The oil room in a robot's elbow is open at the rear, where a hollow spindle comes out. We need the piece that closes the gap between spindle and casing and holds the spindle's lip seal.

Take the casing's rear face as zero and measure inward. The aluminium casing has a 174 mm H7 bore, 14 mm deep, ending at a ledge that narrows to 168 mm. A flat steel plate is screwed over the rear face afterwards. The spindle is 65 mm across, starts at 2 mm and turns at up to 60 rpm. The seal is 65 × 80 × 8 mm, with its lip toward the oil, which lies inward.

Oil must not pass round the outside either. There is no load beyond slight oil pressure and seal drag. Quantity: 1,500 a year, one per arm.

A 14 mm thick ring fills the bore's depth exactly, so ledge and rear plate hold it between them and it needs no screws. Its outside is 173.96 mm, a sliding fit in the 174 mm bore.

The seal presses into an 80 mm recess, 8 mm deep, from the oil side. Behind it a 6 mm lip narrows to 68 mm, which backs the seal and leaves 1.5 mm round the spindle.

Round the outside runs an O-ring groove 4 mm wide with a 169.2 mm floor. That is 2.4 mm deep, so a 3 mm cord is squeezed by 20%.

Aluminium 6061 grows with the aluminium casing, which keeps both the fit and the squeeze as the oil warms. Every surface is round about one axis, so the ring is simply turned, from tube to save cutting out the middle.

The model, in CadQuery:

```python
"""Seal carrier. The casing's rear face lies at z = 92, and +Z runs inward, toward the oil."""

import cadquery as cq

PLAY = 0.04

HEAD_REAR = 92
CARRIER_DIAMETER = 174 - PLAY
STEP = HEAD_REAR + 6

# the disc, with its stepped bore
carrier = (
    cq.Workplane("XY", origin=(0, 0, HEAD_REAR))
    .circle(CARRIER_DIAMETER / 2)
    .extrude(14)
    .faces(">Z")
    .workplane(origin=(0, 0, 0))
    .cboreHole(68, 80, 8)
)

# a chamfer on each square outer edge, so not in the corner of the step
carrier = (
    carrier.edges("%CIRCLE")
    .filter(lambda e: e.radius() < 39 or abs(e.Center().z - STEP) > 1)
    .chamfer(0.5)
)

CARRIER_GROOVE = (
    cq.Workplane("XY", origin=(0, 0, HEAD_REAR + 5))
    .circle(CARRIER_DIAMETER / 2 + 1)
    .circle(169.2 / 2)
    .extrude(4)
)

result = carrier.cut(CARRIER_GROOVE)
```
